Two of these join a violin's chin rest to the clamp that grips the body's edge, so 600 are needed a year. From the top end of a threaded barrel, on its axis, the hook must rise and turn inward into a horizontal 3.1 mm hole in the chin rest, 13.5 mm higher; the hole's mouth is 6 to 7 mm from the axis and its end 24 mm. The barrel has an M3 × 0.5 right-hand thread 12.5 mm deep and must be able to draw the hook down by at least 1 mm. Tightening pulls with up to 70 N along a line 6.5 mm inside the axis, and the hook lies where hands and sweat reach it.

The pull does not run along the rod but 6.5 mm beside it, so bending decides the material. At the thread's 2.39 mm core, 70 × 6.5 = 455 N·mm gives about 340 MPa, and the direct pull adds 16 MPa. Annealed stainless steel would bend. Cold-drawn 304 rod, at 500 MPa or more, holds and resists sweat.

A 3 mm rod, threaded at one end and bent once, is the whole part. It enters the barrel by 11 mm, which leaves 1.5 mm of thread below it for tightening. The thread runs on 2 mm above the barrel, so the barrel never reaches plain rod.

The bend has a centreline radius of 3.5 mm, more than one rod diameter. It ends before the mouth of the hole, so only straight rod goes in. The horizontal leg reaches 23 mm from the axis, 1 mm short of the hole's end, with about 16 mm in the wood for glue.

CAD program (OpenSCAD, mm):

```openscad
// Clamp hook. The barrel's axis is the z axis and its top end lies at z = 35; y points inward.

$fn = 96;

BACK_Z = 2.5;
BODY_H = 35;
TOP_Z = BACK_Z + BODY_H;
ROD_D = 3;
HOOK_Z = TOP_Z + 11;
HOOK_R = 3.5;
HOOK_REACH = 23;
ROD_GAP = 6;
BARREL_Z = 21;

eps = 0.01;

module shank() {
    z0 = BARREL_Z + ROD_GAP / 2;
    translate([0, 0, z0])
        cylinder(d = ROD_D, h = HOOK_Z - HOOK_R - z0 + eps);
}

module bend() {
    translate([0, HOOK_R, HOOK_Z - HOOK_R])
        rotate([90, 0, 90])
            rotate([0, 0, 90])
                rotate_extrude(angle = 90)
                    translate([HOOK_R, 0])
                        circle(d = ROD_D);
}

module arm() {
    translate([0, HOOK_R - eps, HOOK_Z])
        rotate([-90, 0, 0])
            cylinder(d = ROD_D, h = HOOK_REACH - HOOK_R + eps);
}

union() {
    shank();
    bend();
    arm();
}
```
